In a cart's freewheel clutch this part slides on a 20 mm shaft and couples it to a loose sprocket through two 8 x 18 mm pins, which enter slots 23 mm from the shaft's centre by 6 mm and pass 55 N m at peak. From the sprocket's face, a 6 mm key covers 0 to 36 mm; a shift disc, 52 mm across on an axis 52 mm from the shaft's, lies at 21.5 to 25.5 mm and pulls the part back 9.5 mm; a spring of 32 mm inside and 36 mm outside diameter seats at 31 mm, and the next hub starts at 68.6 mm. The disc must be able to return home while the pins still miss their slots; 200 are needed a year.

The disc pulls on one side only, about 29 mm off the shaft's centre, so the sleeve must not cock. I make it 57 mm long by adding a 30 mm hub inside the spring. At a friction of 0.3 the pull then rises by a factor of 1.4; with the 31 mm body alone it would be 2.3. Pulled back, the hub still clears its neighbour by 2.1 mm.

The groove is 14 mm wide for a 4 mm disc. With the pins resting on the sprocket's face the sleeve stands 6 mm back, and the disc still fits in its home position.

The 64 mm front flange is 12 mm thick and holds each pin against 1.2 kN. C45 suits the key's load of 5.5 kN. The sleeve is turned from bar, its keyway broached and its pin holes drilled, then zinc-plated.

CAD program (build123d, mm):

```python
"""Clutch sleeve. z = 0 is the spring's seat; the sprocket's face, from which the brief measures, lies at z = 31 when the clutch drives."""

from build123d import *

AXLE_D = 20
KEY = 6
KEYWAY_TOP, SLIDING_KEYWAY = AXLE_D / 2 + 2.8, KEY + 0.06
SLIP = 0.05  # F8 bores on the axle, which is stock bar
CLUTCH_D = 64
CLUTCH_LENGTH = 31
CLUTCH_GROOVE, CLUTCH_GROOVE_D, CLUTCH_HUB, CLUTCH_HUB_D = (5, 19), 36, 26, 30  # the long hub keeps the sleeve from cocking: a hand pulls it back with 35 N greased, 72 N dry
DOG_D = 8
DOG_R = 23
UP = (0, 0, 1)
STANDING = (Align.CENTER, Align.CENTER, Align.MIN)
CUT, SIDES = Mode.SUBTRACT, (-1, 1)


def place(point, z=UP, x=None):
    return Plane(origin=point, x_dir=x, z_dir=z).location


def rod(d, start, way, length, mode=Mode.ADD):
    with Locations(place(start, way)):
        Cylinder(d / 2, length, align=STANDING, mode=mode)


def bore(d, start, way, depth):
    rod(d, start, way, depth, CUT)


def block(x, y, z, mode=Mode.ADD):
    """A box between two values on each axis."""
    with Locations((min(x), min(y), min(z))):
        Box(max(x) - min(x), max(y) - min(y), max(z) - min(z), align=Align.MIN, mode=mode)


def outline(points):
    """A sketch through corners (x, y) or (x, y, radius), anticlockwise."""
    with BuildSketch() as sketch:
        Polygon(*[p[:2] for p in points], align=None)
        for x, y, radius in (p for p in points if len(p) == 3):
            fillet(sketch.vertices().sort_by_distance((x, y, 0))[0], radius)
    return sketch.sketch


def turn(profile, mode=Mode.ADD):
    """Revolves a half section (r, z) about Z."""
    revolve(Plane.XZ * outline(profile), Axis.Z, mode=mode)


r, hub, (g0, g1), hole = CLUTCH_D / 2, CLUTCH_HUB_D / 2, CLUTCH_GROOVE, (AXLE_D + SLIP) / 2
with BuildPart() as part:
    turn([(hole + 0.5, -CLUTCH_HUB), (hub - 0.5, -CLUTCH_HUB), (hub, 0.5 - CLUTCH_HUB), (hub, 0), (r - 0.5, 0), (r, 0.5), (r, g0), (CLUTCH_GROOVE_D / 2, g0),
          (CLUTCH_GROOVE_D / 2, g1), (r, g1), (r, CLUTCH_LENGTH - 0.5), (r - 0.5, CLUTCH_LENGTH), (hole, CLUTCH_LENGTH), (hole, 0.5 - CLUTCH_HUB)])
    block((-SLIDING_KEYWAY / 2, SLIDING_KEYWAY / 2), (0, KEYWAY_TOP), (-CLUTCH_HUB, CLUTCH_LENGTH), CUT)
    for s in SIDES:
        bore(DOG_D, (s * DOG_R, 0, g1), UP, CLUTCH_LENGTH)

result = part.part
```
